Two aluminium cover plates, one on each face of a wooden film holder, are to be held by fasteners that go right through both and the cherry rail between. Each plate is 1.2 mm thick, and their outer faces are 6.3 mm each side of the holder's middle plane.

The hole centres are 2.4 mm from the plates' side edges and 2.9 mm from the rail's outer face; the outer two are also only 2.7 mm from the plates' end. Holes and any countersinks will be drilled to suit your part. The camera slides over these faces, so nothing may stand proud on either side, and users shouldn't be able to undo it. The load is light: a tug at a slide that is still locked, up to 50 N, reaches the plates through their locating rib. Four to a holder makes 80,000 a year.

Nothing may stand proud on either face and nobody should undo it, so this is a solid rivet, countersunk at both ends. Soft 5052 aluminium matches the plates, and its tail can be spun into the far countersink without crushing the wood.

The shank is 1.4 mm. Four of them share 50 N, about 8 MPa in shear, so strength doesn't decide it. A thin hole spares the rail, which has only 2.9 mm from hole centre to outer face. The heads are 2.5 mm across with 90 degree cones 0.55 mm deep, which leaves more than half of each 1.2 mm plate around a straight shank.

Set, it measures 12.5 mm over both heads. With the plates 12.6 mm apart outside, each head lies 0.05 mm below the surface. That is about nine diameters long, more than stock rivets offer, so it is headed from wire and the tail closed at assembly.

CAD program (CadQuery, mm):

```python
"""Cover rivet."""

import cadquery as cq

SEAT_Z = 5.1
COVER_T = 1.2
RIVET_D, COVER_RIVET_HEAD = 1.4, 2.5
RIVET_SUNK = 0.05
COVER_RIVET_Z = SEAT_Z + COVER_T - RIVET_SUNK
head_d = COVER_RIVET_HEAD
top = COVER_RIVET_Z

shank, head = RIVET_D / 2, head_d / 2
neck = top - head + shank
rivet = (
    cq.Workplane("XZ")
    .polyline([(0, -top), (head, -top), (shank, -neck), (shank, neck), (head, top), (0, top)])
    .close()
    .revolve(360, (0, 0), (0, 1))
)

result = rivet
```
